A drone's payload plate hangs under the belly on four posts, and I need the post. Measured from the plate's middle, they stand at ±50 mm along the hull and ±38 mm across it.

Above is the 2 mm belly plate with 3.4 mm holes. Below is the 4 mm payload plate, also with 3.4 mm holes, bored out to 6.5 mm for the lower 2 mm of its thickness.

A cold plate is fixed to the belly between the posts. Its edge is 30.5 mm from the centre line and its fins reach 14 mm below the belly. The payload plate must clear the fins by at least 1.5 mm, but its upper face shouldn't lie more than 18 mm below the belly.

The payload weighs 10 kg. Assume that one post may have to carry all of its 100 N. The yearly need is 240 posts.

The fins set the length: 14 mm plus clearance gives 16 mm, which leaves 2 mm over the payload plate.

I turn the post from 8 mm 6061-T6 bar. At 38 mm from the centre line its side is 3.5 mm clear of the cold plate. An M3 thread runs right through, which suits the 3.4 mm holes at both ends and avoids two blind holes in so short a piece. Screws can enter 6 mm from each end and still leave 4 mm between their tips.

With 100 N on one post, the section round the thread carries 100 / 43 = 2.3 MPa, so strength decides nothing here. Both ends have a 0.3 mm chamfer, and the post is anodised.

CAD program (CadQuery, mm):

```python
"""Payload post."""

import cadquery as cq

POST_D = 8
PAYLOAD_POST_L = 16

length = PAYLOAD_POST_L
d = POST_D

result = (
    cq.Workplane("XY")
    .circle(d / 2)
    .extrude(length)
    .faces("<Z or >Z")
    .chamfer(0.3)
    .cut(cq.Workplane("XY").circle(3 / 2).extrude(length))
)
```
